A foam toy jet has a battery opening in its flat belly, and this frame gives it firm edges and holds the hatch. Measure from the opening's centre on the belly face, with y aft and z into the body. A cell of 17 x 27 x 6.5 mm must pass through. The hatch is 18.6 mm wide and 1.25 thick. Its hinge pins, 2.2 mm across, reach x ±12.3 at y −18.3, z −0.2. Its rear edge is at y 19.8, where a 9 mm wide latch has barbs that reach 1 mm further aft and need a ledge under them at z 4. A fingernail has to reach the latch from behind and push it forward with about 4 N. The frame stays in the foam for good; 100,000 a year.

Foam edges would crumble under a nail and a latch, so the frame is ABS, which glues well and keeps its shape in thin walls of 1.25 mm. The opening is 19 x 40 mm. A 3 mm wide flange lies in the belly, and a collar 3 mm high stiffens it and adds glued area. The flange is flush but for its front corners, where the foam curves away and leaves it 1 mm or more proud.

At the front, a cradle on each side holds a hinge pin with 0.2 mm of play. The cradles are open toward the inside: the hatch drops in before the frame is glued, and the foam then shuts the pins in. That saves a separate hinge pin. They stand 2.65 mm below the belly.

At the rear is a scoop for the nail, 11 mm wide, 5 long and 2.8 deep. Its roof does a second job, since the latch's barbs rest on top of it.

With the latch alone, a child could open the hatch with a nail, and the cell is small enough to fit the small-parts cylinder, 31.7 mm across, so a toy must need a tool here. The scoop's hood therefore runs into a boss on each side, 4.05 mm high and centred 2.75 behind the opening, with a brass insert for an M2 x 6 screw, whose washer, 9 mm across and 0.5 thick, laps the hatch's rear edge by 1.5 mm. One screw wouldn't do: a pull of 10 N at the latch, 6.1 mm from the washer's hold, would twist the PP hatch (shear modulus about 500 MPa) by 0.4 rad over its 38 mm, and its free corner would hang 6 mm open. The washers leave 10 mm between them for the nail, and the screws' heads stand 2.1 mm below the belly, less than the cradles.

Screw and washer would fit that cylinder too, and must stay on the frame. So each washer has a flat 2.5 mm from its centre, which clears the hatch by 0.45 mm once the screw is slackened by a turn and the flat turned forward, and each screw's tip is flared 0.5 mm behind its insert before the frame is glued.

The bosses reach 2.5 mm behind the flange. The foam body's designer is asked for a seat for them, 24.8 x 6.3 mm and 4.15 deep, that ends 5.65 mm behind the opening, and in it a hole for each screw's tip, 3 mm across and 5.8 deep from the belly.

The model, in build123d:

```python
"""Bay frame, in the aircraft's coordinates: the opening's centre on the belly face is at (0, 138, -15)."""

import math
from build123d import *

DRAFT = 2  # degrees, of the hood over the scoop
THIN = 1.25  # wall of the aircraft's plastic pieces
KEEL_Z = -15
BAY, BAY_Y = (19, 40), 138
BAY_FRONT, BAY_REAR = BAY_Y - BAY[1] / 2, BAY_Y + BAY[1] / 2
FLANGE, COLLAR = 3, 3  # width of the frame's flange, height of its collar
SCOOP = (11, 5, 2.8)
HOOD_Z = KEEL_Z + SCOOP[2] + THIN  # top of the scoop's roof
LOCK_X, LOCK_Y = 9.5, BAY_REAR + 2.75  # one of two M2 screws, whose washers lap the hatch, so that it takes a tool to open
INSERT, CLEAR_D = (3, 3), 2.4  # diameter and length of a screw's brass insert; hole for the screw
BOSS_D = INSERT[0] + 2 * THIN
HINGE_PIN_D = 2.2
HINGE_PLAY = 0.2
HINGE_Y, HINGE_Z = BAY_FRONT + 1.7, KEEL_Z - 0.2  # in front, so that air and ground press the hatch shut


def tan(degrees):
    return math.tan(math.radians(degrees))


def pocket(centre, size, start, end, radius=1.0, draft=DRAFT):
    """A drafted block with round corners: size at height start, narrowing toward height end."""
    less = 2 * abs(end - start) * tan(draft)
    with BuildPart() as block:
        for z, cut in ((start, 0), (end, less)):
            with BuildSketch(Plane.XY.offset(z)), Locations(centre):
                if radius:
                    RectangleRounded(size[0] - cut, size[1] - cut, radius)
                else:
                    Rectangle(size[0] - cut, size[1] - cut)
        loft(ruled=True)
    return block.part


def hinge_slot():
    """The hatch's pins drop in from above, and the foam shuts them in."""
    with BuildPart() as slot:
        with BuildSketch(Plane.YZ), Locations((HINGE_Y, HINGE_Z + 2)):
            SlotCenterToCenter(4, HINGE_PIN_D + HINGE_PLAY, rotation=90)
        extrude(amount=BAY[0] / 2 + FLANGE, both=True)
    return slot.part


def nail_scoop():
    return pocket((0, BAY_REAR), (SCOOP[0], 2 * SCOOP[1]), KEEL_Z, KEEL_Z + SCOOP[2], 1.5, 5)


with BuildPart() as frame:
    with BuildSketch(Plane.XY.offset(KEEL_Z)), Locations((0, BAY_Y)):
        RectangleRounded(BAY[0] + 2 * FLANGE, BAY[1] + 2 * FLANGE, 2)
    extrude(amount=THIN)
    with BuildSketch(Plane.XY.offset(KEEL_Z)), Locations((0, BAY_Y)):
        RectangleRounded(BAY[0] + 2 * THIN, BAY[1] + 2 * THIN, 1.6)
    extrude(amount=COLLAR)
    add(pocket((0, BAY_REAR), (SCOOP[0] + 2 * THIN, 2 * (SCOOP[1] + THIN)), KEEL_Z, HOOD_Z, 2))  # the hood over the scoop
    add(pocket((0, LOCK_Y - 0.25), (2 * LOCK_X + BOSS_D, BOSS_D + 0.5), KEEL_Z, HOOD_Z, 2, 1))  # the screws' bosses, which run into the hood
    with BuildSketch(Plane.YZ), Locations((HINGE_Y, HINGE_Z)):  # cradles of the hinge pins
        radius = (HINGE_PIN_D + HINGE_PLAY) / 2 + THIN
        Circle(radius)
        with Locations((0, radius + 0.4)):
            Rectangle(2 * radius, 2 * radius, mode=Mode.SUBTRACT)
    extrude(amount=BAY[0] / 2 + FLANGE, both=True)
    with BuildSketch(Plane.XY.offset(KEEL_Z)), Locations((0, BAY_Y)):
        RectangleRounded(*BAY, 0.5)
    extrude(amount=HOOD_Z - KEEL_Z, mode=Mode.SUBTRACT)
    with Locations((0, HINGE_Y, KEEL_Z)):
        Box(BAY[0], 10, 4, align=(Align.CENTER, Align.CENTER, Align.MAX), mode=Mode.SUBTRACT)
    add([hinge_slot(), nail_scoop()], mode=Mode.SUBTRACT)
    with Locations(*[(s * LOCK_X, LOCK_Y, HOOD_Z) for s in (-1, 1)]):  # the inserts are melted in from inside, against a shoulder
        Cylinder(INSERT[0] / 2 - 0.03, 2 * INSERT[1], mode=Mode.SUBTRACT)
        Cylinder(CLEAR_D / 2, 10, mode=Mode.SUBTRACT)

result = frame.part
```
